Three plug-in contacts, at 600 V and 600 A, need one insulating base that holds them and shrouds them on their way into a busway. 500 a year.

Datum: the middle contact's axis on the inner face of the steel saddle; x across the busbars, y along them, z toward the busway.
- Contacts at (-60, 140), (0, 0), (60, -140), each 23 x 50 and reaching z 59.
- Busbars, 6.35 thick, enter between the contact fingers as far as z 33.5.
- Each contact hangs from a copper strap whose underside is at z -18.5, held by two 6.3 mm tapping screws 48 mm either side in x. Feet and rivet heads hang 8 mm below the strap.
- The saddle's opening is 212 x 366. Eight M6 screws at x ±118, y ±65 and ±195 hold the base; it must fit within 270 x 430.

Plugging in pushes each contact with about 107 N, an estimate still to be tested. The copper runs warm.

Shrouds, strap supports and mounting plate all have to insulate, and beside warm copper they must not soften. Glass-filled polyester (BMC), compression moulded, gives all three in one piece with 1° of draft.

The plate is 256 x 410 x 5 mm and laps the saddle's opening by 22 mm all round.

Each shroud is 42 x 68 mm at its root and ends at z 60.5, just beyond the finger tips, so they are not knocked when the unit is set down. Draft thins its walls from about 6 mm at the root to 4 mm at the end. A slot 12 mm wide at the mouth lets the 6.35 mm bar in with almost 3 mm a side. It is 32 mm deep, and the bar goes in 27.

Six posts, 16 mm across and 13.5 mm high, carry the straps. That height leaves more than 5 mm under the rivet heads. Their 5.5 mm pilot holes take the tapping screws, so no inserts are needed; each screw holds about 107 / 2 = 54 N.

The part in FreeCAD (millimetres):

```python
"""Stab base. A plate with a slotted shroud for each stab, and posts for the straps.

The origin is on the plate's inner face, 5 mm from the saddle. Against the brief's datum, y and z are reversed: z points away from the busway.
"""

import math

import FreeCAD as App
import Part
from FreeCAD import Vector

SHEET = 1.5
SADDLE_X = 15
SADDLE_Z = 42
FLOOR = SADDLE_Z + SHEET
PILOT = 5.5
CLEAR_6 = 7
STAB_PITCH = 60
BRACE_W = 20
POLE_PITCH, COPPER, COPPER_R, BAR_W = 140, 6, 8, 50
POLES = [i * POLE_PITCH + 15 for i in (-1, 0, 1)]  # the three poles' places in y, in the whole unit
FOOT = COPPER / 2 + COPPER_R + BAR_W / 2  # from a pole's place to its contact's axis, in y
STRAP_Z = 62
STABS = [(SADDLE_X + (i - 1) * STAB_PITCH, y - FOOT) for i, y in enumerate(POLES)]
STRAP_SCREW = 48
SHROUD_Z = -17
STAB_BASE = (256, 410)
STAB_BASE_T = 5
BRACE_XS, BRACE_YS = [i * (STAB_BASE[0] - BRACE_W) / 2 for i in (-1, 1)], [k * 130 for k in (-1.5, -0.5, 0.5, 1.5)]
STAB_SCREWS = [(x, y) for x in BRACE_XS for y in BRACE_YS]
DRAFT = 1


def moved(points, by):
    return [(x + by[0], y + by[1]) for x, y in points]


def inset(height):
    return abs(height) * math.tan(math.radians(DRAFT))


def rounded_wire(w, h, r, z):
    x, y = w / 2 - r, h / 2 - r
    centres = [(x, y), (-x, y), (-x, -y), (x, -y)]
    arcs = [
        Part.makeCircle(r, Vector(cx, cy, z), Vector(0, 0, 1), 90 * i, 90 * (i + 1))
        for i, (cx, cy) in enumerate(centres)
    ]
    edges = []
    for i, arc in enumerate(arcs):
        following = arcs[(i + 1) % 4]
        start = arc.valueAt(arc.LastParameter)
        end = following.valueAt(following.FirstParameter)
        edges += [arc, Part.makeLine(start, end)]
    return Part.Wire(edges)


def rounded_block(w, h, r, z, height):
    """A rounded rectangle at z, drawn in by the draft over a signed height."""
    d = inset(height)
    return Part.makeLoft(
        [rounded_wire(w, h, r, z), rounded_wire(w - 2 * d, h - 2 * d, r - d, z + height)], True, True
    )


def drill(shape, d, points, top, depth):
    return shape.cut([Part.makeCylinder(d / 2, depth, Vector(x, y, top - depth)) for x, y in points])


stabs, deep, post = moved(STABS, (-STABS[1][0], -STABS[1][1])), FLOOR + STAB_BASE_T - SHROUD_Z, STRAP_Z - FLOOR - STAB_BASE_T
posts = [(x + i * STRAP_SCREW, y) for x, y in stabs for i in (-1, 1)]

base = rounded_block(*STAB_BASE, 8, 0, -STAB_BASE_T)

shroud = rounded_block(42, 68, 7, 0, -deep)
base = base.fuse([shroud.translated(Vector(x, y, 0)) for x, y in stabs]).removeSplitter()

pocket = rounded_block(32, 58, 2.5, -deep, deep)
base = base.cut([pocket.translated(Vector(x, y, 0)) for x, y in stabs])

slot_top = 6 - inset(32)
slot = Part.Face(Part.makePolygon([
    Vector(-6, -40, -deep),
    Vector(6, -40, -deep),
    Vector(slot_top, -40, 32 - deep),
    Vector(-slot_top, -40, 32 - deep),
    Vector(-6, -40, -deep),
])).extrude(Vector(0, 80, 0))
base = base.cut([slot.translated(Vector(x, y, 0)) for x, y in stabs])

base = base.fuse([Part.makeCone(8, 8 - inset(post), post, Vector(x, y, 0)) for x, y in posts]).removeSplitter()
base = drill(base, PILOT, posts, post, post)
base = drill(base, CLEAR_6, STAB_SCREWS, 0, STAB_BASE_T)

result = base
Part.show(result)
```
